This is the rear half of the enclosure under a rocking tray. It keeps drips off mains wiring and joins two end housings 296 mm apart. Heights are from the body's underside, depths from its centre plane.

- Housings: M4 screws through their walls, 22.2 deep and 45.9 high; M3 screws up into their undersides, 7 deep and 9 beyond the inner face. A drip rail on each reaches 8 inward over the roof's end joint, its underside 24 from the tray carrier's axis.
- Front half: meets this one at the bottom centre. Its roof rises at 28° from 49 deep, 43 high, and ends 3 short of centre, 67 high. It is fitted last, from the front.
- Tray carrier: axis 49 high. Nothing may come further than 23 from the axis towards it, at 25° either way. Its two ears, 5 thick and 20 wide, pass down through the roof, 22 inboard of the housings, with 1 of end float each way.
- Rear wall: a strain relief (11.1 hole, flats 10) and a fuse holder (12.2, flats 11.2).
- Earth: two M4 x 12 weld studs stand on the floor inside, 16 deep, for the cord's earth and the bonds to the other metal parts.
- Wiped with dilute bleach. 2,000 a year.

Drips and the fitting order shape this shell. It is 1 mm DC01, laser cut and bent, which needs no dies at 2,000 a year; powder protects it.

The roof slopes at 28°, goes over the ridge and turns down 12 mm on the far side. It covers the front roof by about 10 mm with a gap of 1 mm, so the front half can slide up beneath it. The ridge lies about 21 mm above the axis, clear of the carrier.

Slots 11 mm wide leave 3 mm each side of an ear, 2 after end float. They run out through the ridge and hood, so the shell slides past the ears.

A lug, 16 mm wide, is folded down at each roof end, with reliefs beside it and a 5.4 mm hole for an M4 clinch nut. A tab at each bottom corner runs 16 mm under the housing for its M3 screw. The holes in the rear wall are 0.2 mm oversize, for the powder. The earth studs are welded to the flat blank, before bending and coating, at x = -106 and x = 10 in the model, which leaves them out.

The model, in FreeCAD:

```python
"""Rear shell."""

import FreeCAD as App
import Part
from FreeCAD import Vector
from math import cos, radians, sin

SPAN = 296  # between the housings
M3_CLEAR = 3.4
CLINCH_HOLE = 5.4
SHELL_T, BODY_W, EAVE, ROOF, SEAM = 1, 98, 43, 28, 0.5
HOOD = 12
LAP_GAP = 1
TAB_L, TAB_W, TAB_R, TAB_OUT, TAB_Y = 16, 13, 3, 9, 7
LUG_FROM, LUG_W, LUG_L, LUG_HOLE = 17, 16, 17, 10  # folded down from the roof's ends
RELIEF_W, RELIEF_L = 1, 2.5  # beside the lugs, covered by the drip rails
SLOT_FROM, SLOT_W = 33, 11  # the cradle's ears swing in slots, which the tray covers at every tilt
COAT = 0.2  # by which the powder closes a cut-out
PANEL_Z = 21
CORD_X, CORD_HOLE, CORD_FLATS = 92, 11.1, 10  # the strain relief's hole
FUSE_X, FUSE_HOLE, FUSE_FLATS = 58, 12.2, 11.2
CRADLE_T = 5
EAR_GAP = 22
SLOT_X = SPAN / 2 - EAR_GAP - CRADLE_T / 2


def polar(length, angle, start=(0, 0)):
    return start[0] + length * cos(radians(angle)), start[1] + length * sin(radians(angle))


def on_roof(along, inward):
    """A point (y, z) of this shell, up the roof from the eave and in from its outer face."""
    return polar(inward, ROOF - 90, polar(along, ROOF, (-BODY_W / 2, EAVE)))


RIDGE = on_roof(BODY_W / 2 / cos(radians(ROOF)) + (SHELL_T + LAP_GAP) / sin(radians(2 * ROOF)), 0)
WALL_LINE = [(-SEAM / 2, 0), (-BODY_W / 2, 0), (-BODY_W / 2, EAVE)]
REAR_LINE = [*WALL_LINE, RIDGE, polar(HOOD, -ROOF, RIDGE)]
LUG_Y, LUG_Z = on_roof(LUG_FROM + LUG_W / 2, LUG_HOLE)


def folded(points, thickness):
    """The section of a sheet, whose outside runs clockwise through the points; the inner radius is one thickness."""
    points = [Vector(x, y, 0) for x, y in points]
    inward = [(b - a).cross(Vector(0, 0, 1)).normalize() for a, b in zip(points, points[1:])]
    bend = 2 * thickness
    curves = []
    for depth in (0, thickness):
        radius = bend - depth
        start = points[0] + inward[0] * depth
        for corner, n, m in zip(points[1:-1], inward, inward[1:]):
            centre = corner + (n + m) * (bend / (1 + n.dot(m)))
            middle = centre - (n + m).normalize() * radius
            curves.append(Part.LineSegment(start, centre - n * radius))
            curves.append(Part.Arc(centre - n * radius, middle, centre - m * radius))
            start = centre - m * radius
        curves.append(Part.LineSegment(start, points[-1] + inward[-1] * depth))
    # the sheet's two cut ends
    for point, n in ((points[0], inward[0]), (points[-1], inward[-1])):
        curves.append(Part.LineSegment(point, point + n * thickness))
    edges = Part.sortEdges([c.toShape() for c in curves])[0]
    return Part.Face(Part.Wire(edges))


def shell(line):
    """Half of the gabled body, with a tab under each housing and a lug against it."""
    end = SPAN / 2
    across = App.Placement(
        Vector(0, *on_roof(LUG_FROM, 0)), App.Rotation(Vector(1, 0, 0), ROOF + 90)
    ).toMatrix()
    upright = App.Placement(Vector(0, 0, 0), App.Rotation(Vector(1, 1, 1), 120)).toMatrix()

    half = folded(line, SHELL_T).extrude(Vector(0, 0, end)).transformed(upright)

    tab = Part.makeBox(TAB_L, TAB_W, SHELL_T, Vector(end, -SEAM / 2 - TAB_W, 0))
    corner = Vector(end + TAB_L, -SEAM / 2 - TAB_W, SHELL_T / 2)
    tab = tab.makeFillet(TAB_R, [e for e in tab.Edges if (e.CenterOfMass - corner).Length < 0.01])
    tab = tab.cut(Part.makeCylinder(M3_CLEAR / 2, SHELL_T, Vector(end + TAB_OUT, -TAB_Y, 0)))
    half = half.fuse(tab).removeSplitter()

    relief = Part.makeBox(
        2 * RELIEF_L, 4 * SHELL_T, LUG_W + 2 * RELIEF_W,
        Vector(end - RELIEF_L, -2 * SHELL_T, -LUG_W - RELIEF_W),
    )
    slot = Part.makeBox(
        SLOT_W, BODY_W / 2, BODY_W / 2,
        Vector(SLOT_X - SLOT_W / 2, -BODY_W / 4, LUG_FROM - SLOT_FROM - BODY_W / 2),
    )
    half = half.cut(relief.transformed(across)).cut(slot.transformed(across))

    lug = folded([(end - RELIEF_L, 0), (end, 0), (end, -LUG_L)], SHELL_T)
    lug = lug.extrude(Vector(0, 0, -LUG_W)).transformed(across)
    half = half.fuse(lug).removeSplitter()
    half = half.cut(
        Part.makeCylinder(CLINCH_HOLE / 2, 2 * SHELL_T, Vector(end, LUG_Y, LUG_Z), Vector(-1, 0, 0))
    )
    return half.fuse(half.mirror(Vector(0, 0, 0), Vector(1, 0, 0))).removeSplitter()


def keyed_hole(x, d, flats):
    hole = Part.makeCylinder(
        (d + COAT) / 2, SHELL_T, Vector(x, -BODY_W / 2, PANEL_Z), Vector(0, 1, 0)
    )
    return hole.common(
        Part.makeBox(
            2 * d, 3 * SHELL_T, flats + COAT,
            Vector(x - d, -BODY_W / 2 - SHELL_T, PANEL_Z - (flats + COAT) / 2),
        )
    )


rear = shell(REAR_LINE)
rear = rear.cut(keyed_hole(-CORD_X, CORD_HOLE, CORD_FLATS))
rear = rear.cut(keyed_hole(-FUSE_X, FUSE_HOLE, FUSE_FLATS))

result = rear
Part.show(result)
```
